This housing encloses the belt of a press drive and passes its thrust upward. Datum: underside, on the screw axis, x towards the motor.

Below sits a 75 mm square bearing cap with a 59.95 mm pilot and four M8 screws on a 56.5 mm square. It pushes up with 14 kN at peak; the lid above takes that. The motor hangs at x = 117.1: pilot 70, four M6 on an 81.3 mm square. It shifts 3 mm either way to tension the belt, pulled by an M5 screw in the edge of a 93 x 93 x 10 mm clamping plate inside. The belt runs 25.5 to 50.5 mm up; the pulley screws end at 63, under hollows in the lid, 2 mm deep on the screw axis and 10 mm deep at the motor.

Six M6 x 35 lid screws stand at x = -41, 41 and 187, y = ±45, heads 5 mm above the joint. Lid pins, 5 mm: x = -47, y = ±22. Belt tension is checked from outside. Room: 280 x 120 mm. 400 a year, no casting tools.

With casting tools ruled out, the case is milled from a 6061 block, 249 x 104 x 63 mm, inside and seats in one set-up.

Thrust enters the 10 mm floor round the 60 mm pilot bore. The room there is 74 mm wide, so only 7 mm of floor lies between bore and side wall, and the wall is 15 mm thick. The same width clears the M8 heads. Round the motor the room widens to 94 mm, which keeps the 93 mm plate from turning; those walls are 5 mm.

The motor's pilot and screws pass through slots with 3 mm of travel each way. A counterbored hole in the end wall, 15 mm up, takes the tension screw.

The lid screws' threads start 18 mm down. With the heads 5 mm above the joint, 23 mm of each screw can stretch, so it keeps its preload. A 20 mm port in the back wall, level with the belt's middle, gives the view for checking tension.

The model, in FreeCAD:

```python
"""Belt case."""

import FreeCAD as App
import Part
from FreeCAD import Vector
import math

CLEARANCE = {2.5: 2.9, 3: 3.4, 4: 4.5, 5: 5.5, 6: 6.6, 8: 9}
TAP_DRILL = {2.5: 2.05, 3: 2.5, 4: 3.3, 5: 4.2, 6: 5, 8: 6.8}
COUNTERBORE = {3: 6.5, 4: 8, 5: 10, 6: 11, 8: 14}
PITCH = {2.5: 0.45, 3: 0.5, 4: 0.7, 5: 0.8, 6: 1, 8: 1.25}
BOLT_SQUARE = 56.5  # ISO 15552 size 63, M8
CAP_PILOT_D = 60
CASE_LEFT, CASE_RIGHT, CASE_W, CASE_H, CASE_BEVEL = -55, 194, 104, 63, 2
CASE_FLOOR, ROOM_R = 10, 10.5
SCREW_ROOM_W, MOTOR_ROOM_W, MOTOR_ROOM_LEFT, MOTOR_ROOM_RIGHT = 74, 94, 56, 174
LID_SCREW_X, LID_SCREW_Y = (-41, 41, 187), 45
LID_SCREW_FREE, LID_THREAD = 18, 33  # the threads lie deep in the case, so that nearly four diameters of each screw can stretch
BELT_PORT_D, BELT_PORT_X = 20, 85  # through a plugged port in the back the belt is seen and its tension measured
DOWELS = ((-47, -22), (-47, 22))
DOWEL_D = 5
DOWEL_HOLE_L = 8
DOWEL_GRIP = 0.02
TENSION_TRAVEL = 3
TENSION_COUNTERBORE = 7
PLATE_T = 10
BELT_PITCH = 5
BELT_TEETH = 77
SCREW_TEETH = 36
MOTOR_TEETH = 24
PULLEY_UP = 12
PULLEY_HUB_L = 11
PULLEY_RIM_T = 1.5
PULLEY_FACE = 27
MOTOR_CIRCLE = 115
MOTOR_PILOT_D = 70
SCREW_PITCH_R, MOTOR_PITCH_R = (n * BELT_PITCH / (2 * math.pi) for n in (SCREW_TEETH, MOTOR_TEETH))
_free = (BELT_TEETH - (SCREW_TEETH + MOTOR_TEETH) / 2) * BELT_PITCH
MOTOR_X = round((_free + math.sqrt(_free**2 - 8 * (SCREW_PITCH_R - MOTOR_PITCH_R) ** 2)) / 4, 2)
MOTOR_SQUARE = round(MOTOR_CIRCLE / math.sqrt(2), 1)
SCREW_PULLEY_L = PULLEY_FACE + 2 * PULLEY_RIM_T
SCREW_PULLEY_UP = PULLEY_UP + PULLEY_HUB_L
BELT_UP = SCREW_PULLEY_UP + SCREW_PULLEY_L / 2
MOTOR_SLOT_W = MOTOR_PILOT_D + 0.2


def square(side, x=0):
    return [(x + i * side / 2, j * side / 2) for i, j in ((1, 1), (-1, 1), (-1, -1), (1, -1))]


def upright_edges(shape):
    return [e for e in shape.Edges if e.BoundBox.ZLength > 1]


def slot(x, y, travel, width):
    """A slot through the floor, along x, with its ends' centres travel to each side of (x, y)."""
    r = width / 2
    left, right = x - travel, x + travel
    wire = Part.Wire([
        Part.LineSegment(Vector(left, y - r, 0), Vector(right, y - r, 0)).toShape(),
        Part.Arc(Vector(right, y - r, 0), Vector(right + r, y, 0), Vector(right, y + r, 0)).toShape(),
        Part.LineSegment(Vector(right, y + r, 0), Vector(left, y + r, 0)).toShape(),
        Part.Arc(Vector(left, y + r, 0), Vector(left - r, y, 0), Vector(left, y - r, 0)).toShape(),
    ])
    return Part.Face(wire).extrude(Vector(0, 0, CASE_FLOOR))


def drill_depth(d, thread):
    return thread + 3 * PITCH[d]


def drilled(d, depth, thread_d=0, thread=0):
    """Half section of a blind hole below z = 0 with the drill's point, tapped to the depth thread."""
    mouth = [(thread_d / 2, 0), (thread_d / 2, -thread), (d / 2, -thread)] if thread else [(d / 2, 0)]
    points = [(0, 0), *mouth, (d / 2, -depth), (0, -depth - 0.18 * d), (0, 0)]
    return Part.Face(Part.makePolygon([Vector(x, 0, z) for x, z in points]))


def blind_hole(d, depth, thread_d=0, thread=0):
    return drilled(d, depth, thread_d, thread).revolve(Vector(0, 0, 0), Vector(0, 0, 1), 360)


def tapped_hole(d, thread):
    return blind_hole(TAP_DRILL[d], drill_depth(d, thread), d, thread)


LID_SCREWS = [(x, side * LID_SCREW_Y) for x in LID_SCREW_X for side in (-1, 1)]


def belt_room():
    """The room in the belt case: narrow round the screw's pulley, wide for the motor plate."""
    narrow, wide = SCREW_ROOM_W / 2, MOTOR_ROOM_W / 2
    half = [(MOTOR_ROOM_RIGHT, wide), (MOTOR_ROOM_LEFT + wide - narrow, wide), (MOTOR_ROOM_LEFT, narrow), (-narrow, narrow)]
    corners = half + [(x, -y) for x, y in reversed(half)]
    points = [Vector(x, y, CASE_FLOOR) for x, y in corners + corners[:1]]
    room = Part.Face(Part.makePolygon(points)).extrude(Vector(0, 0, CASE_H))
    return room.makeFillet(ROOM_R, upright_edges(room))


case = Part.makeBox(CASE_RIGHT - CASE_LEFT, CASE_W, CASE_H, Vector(CASE_LEFT, -CASE_W / 2, 0))
case = case.makeChamfer(CASE_BEVEL, upright_edges(case))
case = case.cut(belt_room())

case = case.cut(Part.makeCylinder(CAP_PILOT_D / 2, CASE_FLOOR))
for x, y in square(BOLT_SQUARE):
    case = case.cut(Part.makeCylinder(CLEARANCE[8] / 2, CASE_FLOOR, Vector(x, y, 0)))
case = case.cut(slot(MOTOR_X, 0, TENSION_TRAVEL, MOTOR_SLOT_W))  # the motor slides to tension the belt
for x, y in square(MOTOR_SQUARE, MOTOR_X):
    case = case.cut(slot(x, y, TENSION_TRAVEL, CLEARANCE[6]))

for x, y in LID_SCREWS:
    case = case.cut(tapped_hole(6, LID_THREAD).translated(Vector(x, y, CASE_H)))
    case = case.cut(blind_hole(CLEARANCE[6], LID_SCREW_FREE).translated(Vector(x, y, CASE_H)))
for x, y in DOWELS:
    case = case.cut(blind_hole(DOWEL_D - DOWEL_GRIP, DOWEL_HOLE_L).translated(Vector(x, y, CASE_H)))

tension_screw = Vector(CASE_RIGHT, 0, CASE_FLOOR + PLATE_T / 2)
inward = Vector(-1, 0, 0)
case = case.cut(Part.makeCylinder(CLEARANCE[5] / 2, CASE_RIGHT - MOTOR_ROOM_RIGHT, tension_screw, inward))
case = case.cut(Part.makeCylinder(COUNTERBORE[5] / 2, TENSION_COUNTERBORE, tension_screw, inward))

case = case.cut(Part.makeCylinder(BELT_PORT_D / 2, CASE_W, Vector(BELT_PORT_X, 0, BELT_UP), Vector(0, 1, 0)))

result = case
Part.show(result)
```
